Paper sticks, 8 x 300 mm and 6 g each, lie in a bin above a feed roller. This part is the bin's right-hand floor and side, and leads the sticks down to the roller.

Positions are from the roller's axis, to the right and up:

- Bin walls: stainless, 306 mm apart inside. They reach 90 right and 113 up, and this part joins them.
- Roller: 60 mm across. A fixed shroud round its right side reaches radius 32.5.
- A spring strip, 0.5 thick and 30 wide, is spot-welded on top of this part and continues its slope. Its tip must lie at 10.5 right, 28.8 up, with 14 mm of the strip free to bend.
- Load: a full bin of 250 sticks, 15 N in all.
- Paper slides on steel with friction up to 0.4. Food contact.

Make 200 a year.

Sticks that hang on the slope stop the machine, so the angle comes first. At 28° the slope's tangent is 0.53, against friction of 0.4. A steeper floor would cost room for sticks.

It is one sheet of 1.5 mm stainless 304, laser-cut and bent once: a 69 mm slope and a 41 mm upright side. The sheet is 306 wide and is welded between the walls, which hold it along both ends.

The slope starts 14 mm behind the spring strip's tip. That leaves the strip its free length and 16 mm of overlap for the spot welds. The slope's lower edge passes almost 9 mm clear of the shroud.

Left square, the strip's upper edge is a 0.5 mm step across the slope. An 8 mm stick rolls over such a step only on a slope above 29°, so at 28° a lone stick can hang there. The strip's designer is therefore asked to have this edge ground down to a ramp 5 mm long before the strip is welded on. The ramp still falls at 22°, a tangent of 0.41, and leaves 11 mm for the spot welds.

The side stands 84 mm right of the roller's axis and ends 109 up, inside the walls' outline. Between the walls its top edge still lies open to the hands that refill the bin, and the laser leaves it square and sharp. Both its corners are deburred and rounded to 0.5 mm before the sheet is welded in.

CAD program (CadQuery, mm):

```python
"""Right slope. The roller's axis runs along y at x = 200, z = 382; x points right and z up."""

from math import cos, radians, sin, tan
import cadquery as cq


def polar(radius, angle, u=0, v=0):
    return u + radius * cos(radians(angle)), v + radius * sin(radians(angle))


SKIN = 1.5
PLATE = 2
PICK_X = 200
BIN_WALLS, BIN_X, BIN_H = (-343, -35), (40, 290), 495
ROLLER_Z = 382
ROLLER_D = 60
WIPER_TIP = polar(ROLLER_D / 2 + 0.6, 70, PICK_X, ROLLER_Z)
SLOPE = 28
WIPER_FREE = 14


def slope_to(x, lip_at):
    """Where a slope from that lip reaches x."""
    return x, lip_at[1] + abs(x - lip_at[0]) * tan(radians(SLOPE))


x = BIN_X[1] - 6
top = BIN_H - 4
start, end = BIN_WALLS[0] + PLATE, BIN_WALLS[1]
middle = (start + end) / 2

# The section of the bent sheet: the upper side's corners, then the underside's
bend = slope_to(x, WIPER_TIP)
lip = polar(WIPER_FREE, SLOPE, *WIPER_TIP)
under_lip = polar(SKIN, SLOPE - 90, *lip)
under_bend = (x + SKIN, bend[1] - SKIN * tan(radians((90 - SLOPE) / 2)))

slope = (
    cq.Workplane("XZ", origin=(0, end, 0))
    .polyline([(x, top), bend, lip, under_lip, under_bend, (x + SKIN, top)])
    .close()
    .extrude(end - start)
)

# The bend's inside radius is the sheet's thickness
slope = slope.edges(cq.selectors.NearestToPointSelector((bend[0], middle, bend[1]))).fillet(SKIN)
slope = slope.edges(cq.selectors.NearestToPointSelector((under_bend[0], middle, under_bend[1]))).fillet(2 * SKIN)

slope = slope.faces(">Z").edges("|Y").fillet(0.5)  # the top edge is open to the hands that refill the bin

result = slope
```
